- The driven wheel between a robot's base motor and its hollow reducer.
- Datum: end face of the reducer's input shaft, on its axis; plus is away from the reducer.
- Input shaft: 45 mm outside, 36 mm bore, six M3 threads in its end on a 40.5 mm circle.
- A fixed 32 mm cable tube runs through the middle.
- Pinion: 25 teeth, module 1.5, 20° pressure angle, axis 63.75 mm away, teeth from −9 to +5 mm. The ratio is 2.4.
- Room: housing floor at −11 mm, housing roof at +14 mm, housing wall at 87 mm radius.
- Peak torque 7.3 N m in both directions, up to 1,700 rpm.
- Runs in grease, in a closed case.
- 400 a year.

The ratio and the centre distance fix 60 teeth, 93 mm over the tips. The axial room is what I have to design for: 25 mm in all, with screw heads in it. So the wheel is a cup. A 4 mm web lies on the shaft's end and the 12 mm rim reaches 8 mm back over the shaft. With M3 heads it ends 7 mm ahead of the datum.

The 45 mm recess centres the wheel on the shaft and is ground for that. A grinding wheel can't cut a sharp corner against the web, so the recess's wall has a turned relief groove there, 2 mm wide and 0.3 mm deep. With the 0.5 mm chamfer at the mouth, that leaves 5.5 mm of the 8 mm wall to centre on. The web's 34 mm hole clears the fixed tube by 1 mm all round.

Tooth load is 7.3 / 0.045 = 162 N, which bends a tooth with about 22 MPa, so wear decides the material. I turn and hob 42CrMo4 and harden the teeth by induction. Each tooth is thinned by 0.06 mm for backlash.

The model, in FreeCAD:

```python
"""J1 gear. The origin is on the axis, in the rim's back face, 8 mm behind the datum; z points away from the reducer."""

import math
import FreeCAD as App
import Part
from FreeCAD import Vector

LEAD_IN = 0.5
CLEARANCE = {3: 3.4, 4: 4.5, 5: 5.5, 6: 6.6, 8: 9, 16: 17.5}
MODULE = 1.5
GEAR_TEETH = 60
GEAR_W = 12
BACKLASH = 0.06
J1_TUBE_D = 32
HOLLOW_32_SHAFT = 45
HOLLOW_32_BORE = 36
GEAR_WEB = 4


def ring(circle, count, z):
    return [Vector(circle / 2 * math.cos(math.tau * k / count), circle / 2 * math.sin(math.tau * k / count), z) for k in range(count)]


def tooth(module, teeth, backlash):
    """One flank of an involute tooth, root to tip, as (radius, half angle)."""
    pitch, pressure = module * teeth / 2, math.radians(20)
    base, root, tip = pitch * math.cos(pressure), pitch - 1.25 * module, pitch + module

    def half(r):
        roll = math.acos(min(base / r, 1))
        return (math.pi * module / 2 - backlash) / (2 * pitch) + math.tan(pressure) - pressure - math.tan(roll) + roll

    start = max(base, root + 0.2 * module)
    return [(r, half(r)) for r in (root, start, (start + tip) / 2, tip)]


def gear_outline(teeth):
    flank, step = tooth(MODULE, teeth, BACKLASH), math.tau / teeth
    edges = []
    for k in range(teeth):
        up, down, after = ([Vector(r * math.cos(n * step + s * a), r * math.sin(n * step + s * a), 0) for r, a in flank]
                           for n, s in ((k, -1), (k, 1), ((k + 1) % teeth, -1)))
        edges += [
            Part.LineSegment(up[0], up[1]).toShape(),
            Part.Arc(up[1], up[2], up[3]).toShape(),
            Part.LineSegment(up[3], down[3]).toShape(),
            Part.Arc(down[3], down[2], down[1]).toShape(),
            Part.LineSegment(down[1], down[0]).toShape(),
            Part.LineSegment(down[0], after[0]).toShape(),
        ]
    return Part.Face(Part.Wire(edges))


GEAR_R = MODULE * (GEAR_TEETH / 2 + 1)
GEAR_RELIEF = (2, 0.3)  # width and depth of the groove in which the grinding wheel runs out, against the web

bore_r = HOLLOW_32_SHAFT / 2
web_r = J1_TUBE_D / 2 + 1
web_z = GEAR_W - GEAR_WEB

# The rim's chamfers run on past the tooth tips
GEAR_PROFILE = [
    (bore_r, LEAD_IN),
    (bore_r + LEAD_IN, 0),
    (GEAR_R - LEAD_IN, 0),
    (GEAR_R + LEAD_IN, 2 * LEAD_IN),
    (GEAR_R + LEAD_IN, GEAR_W - 2 * LEAD_IN),
    (GEAR_R - LEAD_IN, GEAR_W),
    (web_r + LEAD_IN, GEAR_W),
    (web_r, GEAR_W - LEAD_IN),
    (web_r, web_z + LEAD_IN),
    (web_r + LEAD_IN, web_z),
    (bore_r + GEAR_RELIEF[1], web_z),
    (bore_r + GEAR_RELIEF[1], web_z - GEAR_RELIEF[0]),
    (bore_r, web_z - GEAR_RELIEF[0]),
]

points = [Vector(r, 0, z) for r, z in GEAR_PROFILE]
blank = Part.Face(Part.makePolygon(points + points[:1])).revolve(Vector(0, 0, 0), Vector(0, 0, 1), 360)
# Half a tooth round, so that the seam lies in a tooth gap
blank.rotate(Vector(0, 0, 0), Vector(0, 0, 1), 180 / GEAR_TEETH)

gear = blank.common(gear_outline(GEAR_TEETH).extrude(Vector(0, 0, GEAR_W)))

# Clearance holes for the M3 screws into the reducer's shaft
spots = ring((HOLLOW_32_SHAFT + HOLLOW_32_BORE) / 2, 6, web_z - LEAD_IN)
gear = gear.cut([Part.makeCylinder(CLEARANCE[3] / 2, GEAR_WEB + 2 * LEAD_IN, spot) for spot in spots])

result = gear
Part.show(result)
```
